This is the face side of a ball-shaped toy robot head, hollow and in two halves. Datum: centre of the neck face, x sideways, y up, seam at z = 0.

- It sits on the chest's flat top, 30 mm across, held by magnet only, and turns endlessly about y. That top is relieved by 0.15 mm in a 12 mm strip through its middle, and falls away by 0.6 degrees toward front and back.
- A roller magnet, 7 mm across and 8 mm long, axis along z, rolls freely within 2 mm of the neck face.
- The back half has the same outline, a step 0.7 mm deep and 0.5 mm in from the outside, and hexagon sockets 2.15 mm across flats at (0, 36.5) and (±14.7, 11).
- 110 N presses on the crown, and the head is dropped from 850 mm. The magnet must stay inside.
- Height 50 mm at most; width to match a 45 mm chest.
- The face is printed, so no marks there.

A load on the crown lies in the plane of the seam and tries to open it, so the wall keeps its full 2.4 mm there. The ball is 47 mm across and 43 mm high over its flat seat.

It is moulded in ABS, which welds well and survives drops. A tongue 0.6 mm high carries a 0.5 mm weld ridge round the rim and round the magnet's cell. Three flat pins, 2.2 mm wide, 1.1 mm thick and 6.3 mm long, back it up; each grips two flats of its socket.

The seat is drafted like the chest's top. Turned a right angle, two such faces would touch only at their middles, so this one has a 12 mm channel too and bears on the cheeks beside it. Behind the channel lies 1.6 mm of wall, then the roller in a 7.4 mm cell.

Half of a small nub stands at each side on the seam. One takes the gate, clear of face and seat.

To keep sink marks off the printed face, a root behind it should stay within about 0.6 of the wall. The cell's walls are 1.4 mm thick where they meet the ball, so the ball's wall is 2.4 mm all round; 1.5 mm would allow a root of only 0.9 mm. Round pins would stand on posts 2.5 mm thick at the root, about 1 mm too much even for this wall. The flat pins' posts are 1.4 mm thick there, and still fit the back half's sockets.

The part in build123d (millimetres):

```python
"""Head front."""

from math import cos, radians, sin
from build123d import *

WALL = 1.6  # wherever a seam runs, except round the head's ball, and over the magnets too
RIB = 1.0
FINE_DRAFT = 0.6  # on ribs, in bores and on the faces where blocks meet
POST_ROOT_R = 0.25
LEAD_IN = 0.3  # on every pin, socket and magnet cell
REACH = 25  # deeper than any half
LAND = 2.5  # a contact face is square for this far each side of the seam
RELIEF_DEPTH = 0.15
SEAT_RELIEF = 12
LIP = 0.5  # outside the step
STEP_DEPTH = 0.7
SEAM_PLAY = 0.1  # a side
RIDGE, RIDGE_FLANK = 0.5, 0.3  # height, and run of each flank
WELD_FILM = 0.1
TONGUE_WIDTH = WALL - LIP - SEAM_PLAY
TONGUE_HEIGHT = STEP_DEPTH - WELD_FILM
PIN_WIDTH, PIN_THICKNESS = 2.2, 1.1  # along y and x; a round pin's post would sink the face
PIN_GRIP = 0.05  # over the socket's flats, which it crushes
PIN_LENGTH = 6.3
SOCKET_AF = PIN_WIDTH - PIN_GRIP
SOCKET_BOSS_D = 4.2
ROLLER_D, ROLLER_LENGTH = 7, 8
MAGNET_PLAY = 0.4
ROLLER_BORE = ROLLER_D + MAGNET_PLAY
ROLLER_DEPTH = RELIEF_DEPTH + WALL + ROLLER_BORE / 2  # from a contact face to the roller's axis
HEAD_D = 47
HEAD_H = 43
HEAD_CENTRE = HEAD_H - HEAD_D / 2
EAR_D, EAR_HEIGHT, EAR_R = 4.7, 1.2, 0.5
HEAD_WALL = 2.4  # all round the ball; roots behind the face stay within 0.6 of it
HEAD_POST_R, HEAD_POST_PITCH = 17, 120
HEAD_ROLLERS = [(0, ROLLER_DEPTH)]


def grown(outline, by):
    with BuildSketch() as larger:
        add(outline)
        if by:
            offset(amount=by, kind=Kind.ARC)
    return larger.sketch


def band(outline, start, end):
    """The strip that runs round an outline between two distances from it."""
    with BuildSketch() as strip:
        add(grown(outline, end))
        add(grown(outline, start), mode=Mode.SUBTRACT)
    return strip.sketch


def circles(places, d):
    with BuildSketch() as sketch:
        with Locations(*places):
            Circle(d / 2)
    return sketch.sketch


def rectangles(places, width, height, z=0):
    with BuildSketch(Plane.XY.offset(z)) as sketch:
        with Locations(*places):
            Rectangle(width, height)
    return sketch.sketch


def columns(sketch, height):
    """A post or rib on each face of the sketch; it widens toward the shell by the draft."""
    solids = []
    for face in sketch.faces():
        with BuildPart() as column:
            extrude(face, amount=height)
            draft([wall for wall in column.faces() if abs(wall.normal_at().Z) < 0.5], Plane(face), -FINE_DRAFT)
        solids.append(column.part)
    return solids


def alcoves(rollers, ways):
    """The plan of a cell for each roller: round behind it, and open along its way to the wall that closes it."""
    with BuildSketch() as plan:
        for place, way in zip(rollers, ways):
            SlotCenterPoint(Vector(place) + Vector(way) * ROLLER_BORE / 2, place, ROLLER_BORE)
    return plan.sketch


def roller_stops(rollers, length, sideways=False):
    """Half a roller's length lies in each half, and ends on a rib that runs from the wall to the back of its cell."""
    size = (ROLLER_BORE + RIB, RIB) if sideways else (RIB, ROLLER_BORE + RIB)
    return columns(rectangles(rollers, *size, z=(length + MAGNET_PLAY) / 2), REACH)


def hollowed(skin, room, cells, stops, posts, pinned):
    """The shell of a half with its cell walls and its posts or socket bosses, all ending at the seam."""
    with BuildPart() as hollow:
        add(room)
        add(columns(rectangles(posts, PIN_THICKNESS, PIN_WIDTH) if pinned else circles(posts, SOCKET_BOSS_D), REACH), mode=Mode.SUBTRACT)
        add(columns(band(cells, 0, RIB), REACH), mode=Mode.SUBTRACT)
        add(stops, mode=Mode.SUBTRACT)
        floors = hollow.faces().group_by(Axis.Z)[-1].filter_by(Plane.XY)
        if floors:
            fillet([edge for floor in floors for root in floor.inner_wires() for edge in root.edges()], POST_ROOT_R)

    with BuildPart() as shell:
        add(skin)
        add(hollow.part, mode=Mode.SUBTRACT)
        if not pinned:
            add(sockets(room, posts), mode=Mode.SUBTRACT)
    return shell.part


def sockets(room, posts):
    """Hexagon bores that end on the shell's inner face."""
    with BuildPart() as bores:
        with BuildSketch():
            with Locations(*posts):
                RegularPolygon(SOCKET_AF / 2, 6, major_radius=False)
        extrude(amount=REACH, taper=FINE_DRAFT)
        add(room, mode=Mode.INTERSECT)
    return bores.part


def seam_face(part, z):
    """The face in which the wall and the cells end."""
    return part.faces().filter_by(Plane.XY).filter_by_position(Axis.Z, z - 0.01, z + 0.01).sort_by(SortBy.AREA)[-1]


def mouths(face, cells):
    """The edges of the cells' openings in that face."""
    openings = [wire for wire in face.inner_wires() if any(cell.is_inside(Face(wire).center().project_to_plane(Plane.XY)) for cell in cells.faces())]
    return [edge for wire in openings for edge in wire.edges()]


def with_pins(shell, inside, cells, posts):
    """Adds the tongue with its weld ridge, and a pin on each post; inside runs WALL in from the ball and from the seat's channel."""
    with BuildPart() as tongue:
        with BuildSketch() as plan:
            add(seam_face(shell, 0))
            add(grown(inside, TONGUE_WIDTH), mode=Mode.INTERSECT)
        extrude(plan.sketch, amount=TONGUE_HEIGHT, dir=(0, 0, -1))
        if edges := mouths(seam_face(tongue.part, -TONGUE_HEIGHT), cells):
            chamfer(edges, LEAD_IN)
    with BuildPart() as ridge:
        with BuildSketch():
            add(band(inside, LEAD_IN, TONGUE_WIDTH))
            add(band(cells, LEAD_IN, RIB))
            add(grown(inside, TONGUE_WIDTH), mode=Mode.INTERSECT)
        extrude(amount=-(TONGUE_HEIGHT + RIDGE))
        tip = ridge.faces().sort_by(Axis.Z)[0]
        chamfer(tip.edges(), RIDGE_FLANK, RIDGE, reference=tip)
    with BuildPart() as half:
        add(shell)
        add(tongue.part)
        add(ridge.part)
        extrude(rectangles(posts, PIN_THICKNESS, PIN_WIDTH), amount=-PIN_LENGTH, taper=FINE_DRAFT)
        chamfer(half.edges().group_by(Axis.Z)[0], LEAD_IN)
    return half.part


def with_sockets(shell, inside, cells, posts):
    """Cuts the step that takes the tongue, and a lead-in into each cell and socket."""
    with BuildPart() as half:
        add(shell)
        extrude(grown(inside, WALL - LIP), amount=STEP_DEPTH, dir=(0, 0, 1), mode=Mode.SUBTRACT)
        edges = mouths(seam_face(half.part, STEP_DEPTH), cells)
        chamfer([edge for edge in edges if not edge.is_closed], LEAD_IN)
        round_cells = [(edge.arc_center, edge.radius) for edge in edges if edge.is_closed]
        for centre, r in round_cells + [((x, y, STEP_DEPTH), PIN_WIDTH / 2) for x, y in posts]:
            with Locations(centre):
                Cone(r + LEAD_IN, r - LEAD_IN, 2 * LEAD_IN, align=(Align.CENTER, Align.CENTER, Align.MIN), mode=Mode.SUBTRACT)
    return half.part


def seamed(shell, inside, cells, posts, pinned):
    return (with_pins if pinned else with_sockets)(shell, inside, cells, posts)


def drafted(part, faces, land=LAND):
    """Leans flat faces, each given by a point in the seam and its outward way, by their draft beyond the land."""
    lean = radians(FINE_DRAFT)
    with BuildPart() as trimmed:
        add(part)
        for (x, y), (out_x, out_y) in faces:
            split(bisect_by=Plane((x, y, land), z_dir=(out_x * cos(lean), out_y * cos(lean), sin(lean))), keep=Keep.BOTTOM)
    return trimmed.part


def half_turn(outline):
    """Half a body of revolution about y."""
    with BuildSketch() as section:
        add(outline)
        split(bisect_by=Plane.YZ, keep=Keep.BOTTOM)
    with BuildPart() as part:
        revolve(section.sketch, axis=Axis.Y, revolution_arc=180)
    return part.part


def seated(body, seats):
    """Makes contact faces of a half's flat ends, each given by its height and its outward way."""
    with BuildPart() as part:
        add(body)
        add(columns(rectangles([(0, y) for y, _ in seats], SEAT_RELIEF, 2 * RELIEF_DEPTH), REACH), mode=Mode.SUBTRACT)
    return drafted(part.part, [((0, y), (0, way)) for y, way in seats])


def head_plan(radius, seat):
    with BuildSketch() as plan:
        with Locations((0, HEAD_CENTRE)):
            Circle(radius)
        split(bisect_by=Plane.XZ.offset(-seat), keep=Keep.BOTTOM)
    return plan.sketch


pinned = True

with BuildPart() as ball:
    add(half_turn(head_plan(HEAD_D / 2, 0)))
    with BuildSketch() as ears:
        with Locations((0, HEAD_CENTRE)):
            Rectangle(HEAD_D + 2 * EAR_HEIGHT, EAR_D / 2, align=(Align.CENTER, Align.MIN))
        fillet(ears.vertices().group_by(Axis.Y)[-1], EAR_R)
    revolve(axis=Axis((0, HEAD_CENTRE, 0), (1, 0, 0)), revolution_arc=180)
skin = seated(ball.part, [(0, -1)])

floor = RELIEF_DEPTH + WALL
room = drafted(half_turn(head_plan(HEAD_D / 2 - HEAD_WALL, floor)), [((0, floor), (0, -1))], land=0)

posts = [(HEAD_POST_R * sin(radians(a)), HEAD_CENTRE + HEAD_POST_R * cos(radians(a))) for a in (-HEAD_POST_PITCH, 0, HEAD_POST_PITCH)]
cells = alcoves(HEAD_ROLLERS, [(0, -1)])
shell = hollowed(skin, room, cells, roller_stops(HEAD_ROLLERS, ROLLER_LENGTH), posts, pinned)

result = seamed(shell, head_plan(HEAD_D / 2 - WALL, floor), cells, posts, pinned)
```
